The lid closes the sloping rear top of a small tracked robot's hull, which works outdoors in rain. It also carries the operating fittings. Measure s down the 10° slope from the roof's rear top edge, and x from the centreline.

- Side plates: outer faces at x = ±200 mm; M4 threads in their edges at x = ±196, s = 12, 206 and 305.
- Rear bar: M4 threads at x = ±56 and ±168, s = 312. The hull's tail corner is at s = 321.
- The roof ends in an upright face. A sponge strip there needs a 2.6 mm gap.
- Fittings: a stop button and a key switch, each for a 22 mm panel hole, and two 130 mm antennas with 6 mm threaded jacks.
- The antennas must rise clear of the roof, and a hand strikes the stop button.
- The lid comes off for service.
- Needed: one a year.

Everything on this lid lies in one plane, so it is a flat sheet: 3 mm 5052, laser cut and powder coated, with no bend and no tool. It is 400 mm wide to cover both side plates.

Its front edge starts 3.2 mm down the slope. The sheet leans, so its lower edge comes closest to the roof, and that start leaves the 2.6 mm for the sponge there. The rear edge runs out to the tail corner.

Ten 4.5 mm holes take the M4 screws. The stop button and key have 22.3 mm holes on one line at s = 230, 260 mm apart. The button sits 56 mm from the side plate's row of screws, so a blow on it goes into the edge and not the middle of the sheet. The antennas have 6.4 mm holes at s = 140, 150 mm apart; their tips stand about 100 mm above the roof. The outer edges are broken by 0.3 mm for the hands that lift the lid and for the coating.

The part in OpenSCAD (millimetres):

```openscad
// Rear lid.

$fn = 96;

HULL_W = 400;
SKIN_T = 3;
ROOF_Z = 279;
NAPE = [56, ROOF_Z];  // corners of the side view, y and z
TAIL = [372, 223];
EDGE_SCREWS = [12, 206, 305];
SCREW_X = HULL_W / 2 - 4;
CROSS_SCREWS = [-168, -56, 56, 168];  // a row along the nose, and its twin along the tail
CROSS_SCREW_AT = 9;
SEAL_GAP = 2.6;
FITTINGS = [  // place on the lid and hole
    [-140, 230, 22.3],  // stop
    [120, 230, 22.3],   // key
    [-160, 140, 6.4],   // radio
    [-10, 140, 6.4],    // video
];
CUT_BREAK = 0.3;
CLEAR_M4 = 4.5;
eps = 0.01;

panel_length = norm(TAIL - NAPE);
slope = (TAIL - NAPE) / panel_length;

// How far a sloping panel ends before the roof, so that its lower edge leaves the gap for the seal.
short_of_roof = (SEAL_GAP + SKIN_T * abs(slope[1])) / slope[0];

// A flat piece with the outline broken on both of its faces.
module plate(w, l, t, c) {
    hull() {
        translate([-w / 2, 0, c])
            cube([w, l, t - 2 * c]);
        translate([-w / 2 + c, c, 0])
            cube([w - 2 * c, l - 2 * c, t]);
    }
}

module hole(x, s, d) {
    translate([x, s, -eps])
        cylinder(d = d, h = SKIN_T + 2 * eps);
}

module lid() {
    difference() {
        translate([0, short_of_roof, 0])
            plate(HULL_W, panel_length - short_of_roof, SKIN_T, CUT_BREAK);

        for (x = [-SCREW_X, SCREW_X], s = EDGE_SCREWS)
            hole(x, s, CLEAR_M4);
        for (x = CROSS_SCREWS)
            hole(x, panel_length - CROSS_SCREW_AT, CLEAR_M4);
        for (f = FITTINGS)
            hole(f[0], f[1], f[2]);
    }
}

lid();
```
